We need a wall round the inner side of each front propeller, to keep cables out of the blades. Take the rotor axis as datum. The blade tips run at radius 88.7 mm. Two decks, 37 mm apart, have openings of radius 91 mm. Three hexagonal posts, 5.5 mm across flats and standing at any rotation, join the decks: at radius 97 mm and 0 degrees, 97 mm and 85 degrees, and 99.5 mm and 110 degrees. A plane 94 mm from the axis, square to the 35-degree direction, divides left from right. The opposite wall mirrors ours there, and 3 mm leads must pass between the two. Loads are only propeller wash and leaning cables. Each aircraft has a left and a right one, 100 a year in all.

The tight spot is the dividing plane. With the inner face at radius 91, flush with the deck openings and 2.3 mm from the blades, a wall 1.3 mm thick ends 1.7 mm from the plane. That leaves 3.4 mm between the two walls for a 3 mm lead.

The load is small, so PA12 is enough. Sintering makes the thin arc and its eyes in one piece without a tool.

The arc covers 117 degrees and stands between the decks, which hold it vertically. It is 36.6 mm high, not the full 37 mm, which would leave no play: sintering holds about 0.3 mm either way, so a tall wall would keep the decks off their posts and take the screws' clamp on plastic. At 36.6 mm the tallest comes out at 36.9 mm and still leaves 0.1 mm. An eye slides over each post, so it needs no screws. The bores are round, 6.9 mm, because a post measures 6.35 mm over its corners and may stand at any angle. Each has a lead-in at both ends and 1.9 mm of wall. The third eye is drawn out to reach the post that stands further from the axis. Top and bottom are alike, so one shape turned over serves both sides.

The part in CadQuery (millimetres):

```python
"""Front duct wall. The rotor's axis stands at x = 94, y = 148, and z = 0 is half-way up. The dividing plane is x = 0; the brief's 0 degrees is 145 degrees here."""

import cadquery as cq
from math import atan2, cos, degrees, radians, sin

GAP = 37
WALL_H = GAP - 0.4  # sintering holds 0.3 either way, and the decks must rest on their posts
ROTOR_X = 94
ROTOR_Y = 148
DUCT_R = 91
DUCT_T = 1.3
SPOKE_R = 97
SPOKE_ANGLES = (90, 145, 230, 283)
FRONT_WALL = (141, 258)
EYE_BORE = 6.9  # an eye goes over a post's corners, however the post is turned
BODY_POSTS = [(68, 52), (75, 24), (35, 59)]
LEAD_IN = 0.4


def polar(r, angle):
    return r * cos(radians(angle)), r * sin(radians(angle))


def on_rotor(r, angle):
    x, y = polar(r, angle)
    return ROTOR_X + x, ROTOR_Y + y


span = FRONT_WALL
middle = sum(span) / 2

eyes, eye_r = [on_rotor(SPOKE_R, a) for a in SPOKE_ANGLES if span[0] < a < span[1]], SPOKE_R - DUCT_R - DUCT_T / 2
hub, end = cq.Vector(ROTOR_X, ROTOR_Y), cq.Vector(*BODY_POSTS[0])
arm = end - hub
root = hub + arm.normalized() * SPOKE_R
slot_middle = (root + end) * 0.5

wall = (
    cq.Workplane("XY")
    .moveTo(*on_rotor(DUCT_R, span[0]))
    .threePointArc(on_rotor(DUCT_R, middle), on_rotor(DUCT_R, span[1]))
    .lineTo(*on_rotor(DUCT_R + DUCT_T, span[1]))
    .threePointArc(on_rotor(DUCT_R + DUCT_T, middle), on_rotor(DUCT_R + DUCT_T, span[0]))
    .close()
    .extrude(WALL_H / 2, both=True)
)
wall = wall.union(cq.Workplane("XY").pushPoints(eyes).circle(eye_r).extrude(WALL_H / 2, both=True))

# the last eye reaches back to a post of the body
wall = wall.union(
    cq.Workplane("XY")
    .center(slot_middle.x, slot_middle.y)
    .slot2D((end - root).Length + 2 * eye_r, 2 * eye_r, degrees(atan2(arm.y, arm.x)))
    .extrude(WALL_H / 2, both=True)
)

# round bores for the posts between the decks, with a lead-in at each end
wall = (
    wall.faces(">Z")
    .workplane(origin=(0, 0, 0))
    .pushPoints([*eyes, BODY_POSTS[0]])
    .hole(EYE_BORE)
    .edges(cq.selectors.RadiusNthSelector(0))
    .chamfer(LEAD_IN)
)

result = wall
```
